Close the underside of a table top and keep its plywood core dry. The upper shell is formed ABS with a skirt all round. We build 1,000 a year.

Heights run up from this part's underside, and the plan is centred on the top.

- Skirt: its inner face measures 892.9 x 392.9 mm at 15 mm height and widens downward by 3 degrees a side. In plan, its long edge at +y is hollow to a radius of 3,004 mm, 21 mm deep at the middle, and the one at -y bows out to 8,996 mm. The ends lean in by 4 degrees toward +y, and the corners have a radius of 71.5 mm. It ends 5 mm below the underside. The hollow above is free up to 20 mm.
- The joint to the skirt is filled with elastic sealant from below, 12 mm deep and, but for a few short spots, at least 2 thick.
- Core: 869 x 369 x 12 mm, of the same plan set further in, glued on the floor.
- Six 7.7 mm nut barrels at x = -320, 0 and 320, y = +/-110, with steel straps below.

This part must centre itself in the skirt while the sealant cures. Any water that gets in must get out. There is no budget for a large injection mould.

I vacuum-form a shallow pan from the same 3 mm ABS sheet as the upper shell, so both shrink alike. It ends up about 2.5 mm thick. The form needs only a cheap tool, 3 degrees of draft and a rounded floor edge.

The wall is 15 mm high, which gives the 12 mm lap for the sealant. It stands 2 mm inside the skirt at its lip, and the two drafts and the rounded floor edge open the gap to 3.7 mm below, where the nozzle goes in.

Eight flutes, two on each side, swell out to within 0.5 mm of the skirt and centre the pan. They stand away from the corners, where the skirt is stiff; along the sides it can flex over them.

Six 8 mm holes clear the nuts. A 7.5 mm weep hole in each of the four end flutes lies at the core's edge, to let out water from round the core. A 3 mm hole would be too small: surface tension bears up to 4 x 0.072 / (1,000 x 9.81 x 0.003) = 9.8 mm of water over it, so on the 2.5 mm floor some 7 mm could stand against the plywood. A 7.5 mm hole bears 3.9 mm at most and leaves about 1.4 mm, against which I ask the core's designer to varnish its edges. From 8 mm up, a hole would run into the flute's rounded floor edge. The core covers 2.3 mm of each hole's width, so any of its glue that squeezes in is wiped out from below before it cures. All ten are drilled after forming.

The part in CadQuery (millimetres):

```python
"""Tray bottom. Turned over in the product, it shuts the core in; a weep hole in each flute of its ends drains it."""

from math import asin, cos, degrees, radians, sin, tan
import cadquery as cq

TRAY_L, TRAY_W, TRAY_R = 900, 400, 75
TRAY_TOP = 850
HOLLOW_R, BELLY_R, END_TAPER = 3000, 9000, 4  # the patient's edge is hollow, the other bows out, and the ends lean in
RIM_H = 13
SKIRT_DRAFT = 3
SHELL_H = 35
TRAY_WALL = 2.5  # both shells are formed from one batch of 3 mm sheet, and shrink alike
PAN_H = 15
PAN_R = 3
LAP_GAP = 2
SPACER_R, SPACER_BLEND, SPACER_PLAY, WEEP_D = 10, 5, 0.5, 7.5  # flutes in the pan's wall centre it in the skirt, which flexes over them; the weep holes just keep to their flat floor
BOARD_T = 12
STRAP_PITCH = 320
STRAPS = 3
STRAP_HOLE_PITCH = 220
TEE_HOLE_D = 8
BOARD_Z = TRAY_TOP - RIM_H - TRAY_WALL - BOARD_T
STRAP_Z = BOARD_Z - TRAY_WALL
SKIRT_INSET = TRAY_WALL + (STRAP_Z + PAN_H - TRAY_TOP + SHELL_H) * tan(radians(SKIRT_DRAFT))  # its inner face, at the pan's lip
STRAP_X = [(k - (STRAPS - 1) / 2) * STRAP_PITCH for k in range(STRAPS)]
TRAY_SCREWS = [(x, side * STRAP_HOLE_PITCH / 2) for x in STRAP_X for side in (-1, 1)]


def tray_outline(inset):
    """The tray's plan, set in all round: four round corners, the hollow edge toward the patient and the bowed one opposite."""
    near_x, far_y, radius = TRAY_L / 2 - TRAY_R, TRAY_W / 2 - TRAY_R, TRAY_R - inset
    bow = degrees(asin(near_x / (BELLY_R - TRAY_R)))
    near_y = (BELLY_R - TRAY_R) * (1 - cos(radians(bow))) - far_y
    far_x = near_x - (far_y - near_y) * tan(radians(END_TAPER))
    lean = degrees(asin(far_x / (HOLLOW_R + TRAY_R)))
    hollow_y = far_y + (HOLLOW_R + TRAY_R) * cos(radians(lean)) - HOLLOW_R - inset
    belly_y = inset - TRAY_W / 2

    def corner(x, y, start, end):
        """Start, middle and end of a round corner."""
        angles = [radians(a) for a in (start, (start + end) / 2, end)]
        return [(x + radius * cos(a), y + radius * sin(a)) for a in angles]

    near_right = corner(near_x, near_y, 270 + bow, 360 + END_TAPER)
    far_right = corner(far_x, far_y, END_TAPER, 90 + lean)
    far_left = corner(-far_x, far_y, 90 - lean, 180 - END_TAPER)
    near_left = corner(-near_x, near_y, 180 - END_TAPER, 270 - bow)
    return (
        cq.Workplane("XY")
        .moveTo(*near_right[0])
        .threePointArc(near_right[1], near_right[2])
        .lineTo(*far_right[0])
        .threePointArc(far_right[1], far_right[2])
        .threePointArc((0, hollow_y), far_left[0])
        .threePointArc(far_left[1], far_left[2])
        .lineTo(*near_left[0])
        .threePointArc(near_left[1], near_left[2])
        .threePointArc((0, belly_y), near_right[0])
        .close()
        .val()
    )


def spacers():
    """The centres of the pan's flutes, two to a side, those of the tray's ends first."""
    outline = tray_outline(SKIRT_INSET + SPACER_PLAY + SPACER_R)
    sides = sorted(outline.Edges(), key=lambda e: e.Length())[-4:]
    return [side.positionAt(along) for side in sides for along in (1 / 3, 2 / 3)]


def pan_plan(skin):
    centres = spacers()
    return (
        cq.Sketch()
        .face(tray_outline(SKIRT_INSET + LAP_GAP + skin))
        .push(centres)
        .circle(SPACER_R - skin)
        .reset()
        .clean()
        .vertices()
        .filter(lambda v: any((v.Center() - at).Length < 2 * SPACER_R for at in centres))
        .fillet(SPACER_BLEND + skin)
        .reset()
    )


def pan_form(skin):
    """The solid under the pan's outer face (skin 0), or that far below it; its lip is on z = 0."""
    height = PAN_H - skin
    return (
        cq.Workplane("XY")
        .placeSketch(pan_plan(skin))
        .extrude(height + 1, taper=SKIRT_DRAFT)
        # the drafted wall runs on a little, and is cut off flat at the full height
        .intersect(cq.Workplane("XY").box(TRAY_L, TRAY_W, height, centered=(True, True, False)))
        .faces(">Z")
        .edges()
        .fillet(PAN_R + TRAY_WALL - skin)
    )


bottom = (
    pan_form(0)
    .cut(pan_form(TRAY_WALL))
    .pushPoints(TRAY_SCREWS)
    .circle(TEE_HOLE_D / 2)
    .cutThruAll()
    .pushPoints(spacers()[:4])
    .circle(WEEP_D / 2)
    .cutThruAll()
)

result = bottom
```
